This rail runs along the top of a mesh wall on a pallet car, and several things bolt down onto it. Positions are from its middle; right is positive.

- Corner posts, 50 square, meet it at both ends, with outer faces at ±1,300. Two more posts, 50 square, end under it at ±425.
- Two ties to the opposite wall: M8 bolts at ±1,068 and ±1,142.
- A mast's bracket: one M8 bolt at 1,225, pulling up to 900 N across the rail.
- A lamp with an M8 stud at 0, placed 5 from the centre line toward the deck.
- A small conduit box with an M4 screw at 450.
- When people lean on the wall, each inner post pushes the rail sideways with up to 150 N; the ties hold it.
- Bolts must stay tight under vibration. Six a year.

Bolting through thin tube is the difficulty here: a tightened M8 pulls the walls together and then works loose. Each of the six M8 positions therefore gets a 16.2 hole through both walls for a welded sleeve, 16 outside and bored 9, which takes the clamping force. A fully tightened M8 of class 8.8 presses on the sleeve's 137 mm² with about 17 kN, or 125 MPa, where S235 yields at 235. A 12 sleeve with the same bore has only 49 mm²; at 340 MPa it would yield. The sleeves are a piece of their own, and their designer is asked for this size, 50 long. The upper mouth is countersunk to 19, so the weld can be ground flush and the plates sit flat.

The tube is 50 x 50 x 3 in S235, matching the posts. Its ends are sawn at 45 degrees, 2,600 long on top and 2,500 below, so the corners close without caps.

Bending is no concern. Pushes of 150 N at both inner posts, between ties 2,210 apart, bend the rail by 102 N m, or 13 MPa. The mast's pull acts 120 outside a tie's middle; with no help from the tall corner post it bends the rail there by 108 N m, another 13 MPa. The conduit box weighs little, so a 6 mm hole for an M4 rivet nut in the top wall is enough.

The model, in CadQuery:

```python
"""Front top rail. Origin in the middle of its top face; +y points toward the deck."""

import cadquery as cq

WELD_PREP = 3  # a sleeve's hole is countersunk this much wider, welded and ground flush
RIVET_HOLE = 6
WIDTH = 2600
GUARD_Y = 700  # from the car's middle to the mesh wall's outer face
POST_W, POST_H, POST_WALL, POST_R = 50, 50, 3, 4  # a hollow section and its outer corner radius
POST_Y = GUARD_Y - POST_W / 2
BOLT_SLEEVE_HOLE = 16.2  # for a sleeve of 16 bored 9, which bears a fully tightened M8
TIE_X = 1105
TIE_BOLTS = 74
MAST_LUG_BOLT_X = 1225
BRANCH_X = 450
LAMP_STUD_Y = -670
SIDES = (-1, 1)


def bar(w, h, r):
    return (
        cq.Workplane("YZ", origin=(0, 0, -POST_H / 2))
        .rect(w, h)
        .extrude(WIDTH / 2, both=True)
        .edges("|X")
        .fillet(r)
    )


def hollow(w, h, wall, r):
    return bar(w, h, r).cut(bar(w - 2 * wall, h - 2 * wall, r - wall))


TIE_BOLT_X = [s * TIE_X + t * TIE_BOLTS / 2 for s in SIDES for t in SIDES]
SLEEVE_HOLES = [*[(x, 0) for x in TIE_BOLT_X], (0, POST_Y + LAMP_STUD_Y), (MAST_LUG_BOLT_X, 0)]

# both ends are mitred at 45 degrees, longest along the top
mitres = (
    cq.Workplane("XZ")
    .polyline([
        (-WIDTH / 2, 0),
        (WIDTH / 2, 0),
        (WIDTH / 2 - POST_H, -POST_H),
        (-WIDTH / 2 + POST_H, -POST_H),
    ])
    .close()
    .extrude(POST_W, both=True)
)

rail = (
    hollow(POST_W, POST_H, POST_WALL, POST_R)
    .intersect(mitres)
    .copyWorkplane(cq.Workplane("XY"))
    .pushPoints(SLEEVE_HOLES)
    .cskHole(BOLT_SLEEVE_HOLE, round(BOLT_SLEEVE_HOLE + WELD_PREP), 90, depth=POST_H)
    .copyWorkplane(cq.Workplane("XY"))
    .pushPoints([(BRANCH_X, 0)])
    .hole(RIVET_HOLE, depth=POST_WALL)
)

result = rail
```
